This piece keeps a motor's front bearing from shifting when the shaft is pushed rearward.
- Datum: rear face of the bearing, and its axis.
- Bearing: 42 mm outside, 20 mm bore. Its outer ring stands 0.15 mm proud of the housing boss. The inner ring, about 27 mm across, turns and must stay free.
- Housing: four M3 threads at 25 mm radius, 90° apart.
- Shaft collar, 24 mm, turns in the middle.
- Load: 147 N axial, away from the boss.
- Room: 5 mm behind the bearing, screw heads included; 30 mm radius.
- Dry, up to 110 °C.
- 20,000 a year.

A flat plate does this, so it is blanked and pierced in one stroke from 1.5 mm DC01, then zinc-plated. With a low screw head of 1.65 mm it uses 3.2 of the 5 mm available.

The bore is 36 mm. It laps the outer ring by 3 mm all round and stays 4.5 mm clear of the inner one. Because the ring stands proud, tightening the screws bends the plate slightly and loads the ring before any thrust comes. The thrust itself is only 147/4 = 37 N a screw.

The body is a 50 mm circle. The screws lie right on its rim, so each gets an 8 mm ear, which leaves 2.3 mm of steel outside the 3.4 mm hole. Radii of 3 mm run the ears into the rim.

The part in build123d (millimetres):

```python
"""Bearing retainer. Clamps the front bearing's outer ring to its shoulder, so that thrust can't shift it"""

import math
from build123d import *

CLEARANCE = {3: 3.4, 4: 4.5}
BEARING_RETAINER = (50, 36, 1.5)  # outside, bore, thick
RETAINER_SCREW_R = 25  # four M3, on the diagonals
RETAINER_EAR = 8


def polar(r, angle):
    return r * math.cos(math.radians(angle)), r * math.sin(math.radians(angle))


def pattern(point, count=4, start=0):
    """A point and its turned copies about the axis."""
    r, angle = math.hypot(*point), math.degrees(math.atan2(point[1], point[0]))
    return [polar(r, angle + start + 360 * k / count) for k in range(count)]


RETAINER_SCREWS = pattern((RETAINER_SCREW_R, 0), start=45)

outside, bore, thick = BEARING_RETAINER
with BuildPart() as retainer:
    with BuildSketch() as outline:
        Circle(outside / 2)
        with Locations(*RETAINER_SCREWS):
            Circle(RETAINER_EAR / 2)
        fillet([v for v in outline.vertices() if abs(math.hypot(v.X, v.Y) - outside / 2) < 0.01 and abs(v.X * v.Y) > 1], 3)
        Circle(bore / 2, mode=Mode.SUBTRACT)
        with Locations(*RETAINER_SCREWS):
            Circle(CLEARANCE[3] / 2, mode=Mode.SUBTRACT)
    extrude(amount=thick)

result = retainer.part
```
